At the rear of a robot joint, the motor's hollow shaft needs a tail bearing, 50 × 65 × 7 mm, held true to the housing's 85.05 mm bore while it turns at 2,330 rpm; 200 joints a year. From the joint's axis and the housing's rear face, four M3 threads in that face lie on a 109 mm circle, and a cap of 122 mm inside diameter goes over everything and must seal against dust and splashes. Behind the bearing sits a brake of 80 mm diameter, held by three M3 screws on a 73 mm circle, which reacts 2 N m. Leads pass through a 10 × 20 mm way in the housing, centred 52.5 mm out, and the motor's plug needs an opening of 14 × 13 mm, centred 50 mm out and a quarter turn further on, clockwise from behind; the four threads lie at 45° to both.

Bearing and housing must share one axis, so the part is turned, with spigot and bearing seat on the same piece. Aluminium is enough: the brake's 2 N m is only 2 / 0.0365 / 3 = 18 N a screw.

A spigot of 85 mm enters the bore with 0.05 mm play. Inside it the 65 mm seat is 7 mm deep, with a lip of 61 mm bore that stops the outer ring and clears the inner one. A 5 mm flange lies on the housing's rear face, with four 3.4 mm holes for the M3 fixings.

The brake's circle falls on the ring between seat and spigot, where flange and spigot together are 12 mm thick. Its threads can therefore be 7 mm deep.

The flange is 121.7 mm across, just inside the cap, and has a groove 2 mm wide for an O-ring that seals it. The two lead openings stay inside that groove, with 1.9 mm of metal left at the nearest corner.

The O-ring seals only the cap to the flange. If the flange lay dry on the housing, water that creeps under the cap's edge would have less than 3 mm of that joint to cross before it reached the leads. A thin closed bead of flange sealant therefore goes on the housing's rear face, on a circle of 118.5 mm, outside the openings and the four threads, before the plate is screwed down. What squeezes out is wiped off the rim and the openings before the cap goes on.

The model, in OpenSCAD:

```openscad
// Large bearing plate.

$fn = 96;
eps = 0.01;

// base and shoulder
barrel = 126;
post_r = 54.5;
stator = 85;
bearing = 65;
brake_pcd = 73;
way = [10, 20];
way_r = 52.5;

BEARING_W = 7;
END_PLATE = 5;
CAP_WALL = 2;
MOTOR_WINDOW = [14, 13];
WAY_CORNER = 3.2;
M3_PITCH = 0.5;
M3_CLEAR = 3.4;

rim = barrel / 2 - CAP_WALL - 0.15;
spigot = stator / 2;
seat = bearing / 2;

// Seal groove: root radius, from and to.
root = barrel / 2 - CAP_WALL - 1.2;
low = -3.4;
high = -1.4;

module ring(pcd, count, z = 0, start = 0) {
    for (k = [0 : count - 1])
        rotate([0, 0, start + 360 * k / count])
            translate([pcd / 2, 0, z])
                children();
}

module drill(d, depth) {
    translate([0, 0, -depth])
        cylinder(d = d, h = depth + eps);
}

// Blind threads, with the tap drill two pitches deeper.
module tap(m, pitch, depth) {
    drill(m, depth);
    drill(m - pitch, depth + 2 * pitch);
}

function xy(c) = [c[0], c[1]];

// A turned profile (r, z); a third number chamfers that corner.
function chamfered(corners) =
    let (n = len(corners))
    [for (i = [0 : n - 1])
        let (here = xy(corners[i]))
        each (len(corners[i]) > 2
            ? [for (k = [n - 1, 1])
                let (edge = xy(corners[(i + k) % n]) - here)
                here + edge / norm(edge) * corners[i][2]]
            : [here])];

module rounded_rectangle(size, r) {
    offset(r = r)
        square([size[0] - 2 * r, size[1] - 2 * r], center = true);
}

// The leads' way from the cap into the housing; their plugs pass it one after the other.
module cable_way() {
    translate([way_r, 0])
        rounded_rectangle(way, WAY_CORNER);
}

// The motor's plug passes the bearing plate here.
module motor_window() {
    translate([0, post_r + 2 - MOTOR_WINDOW[1] / 2])
        rounded_rectangle(MOTOR_WINDOW, WAY_CORNER);
}

module bearing_plate_profile() {
    difference() {
        polygon(chamfered([
            [seat - 2, -END_PLATE, 0.3],
            [rim, -END_PLATE, 0.6],
            [rim, 0, 0.2],
            [spigot, 0],
            [spigot, BEARING_W, 0.6],
            [seat, BEARING_W, 0.4],
            [seat, 0],
            [seat - 2, 0]
        ]));
        translate([root, low])
            square([barrel - root, high - low]);
    }
}

// Screwed down on a closed bead of flange sealant, outside the openings and the fixings; the O-ring seals only the cap
difference() {
    rotate_extrude($fn = 360)
        bearing_plate_profile();

    ring(2 * post_r, 4, 0, 45)
        drill(M3_CLEAR, END_PLATE + eps);

    translate([0, 0, -BEARING_W])
        linear_extrude(2 * BEARING_W) {
            cable_way();
            motor_window();
        }

    ring(brake_pcd, 3, -END_PLATE, 60)
        rotate([180, 0, 0])
            tap(3, M3_PITCH, 7);
}
```
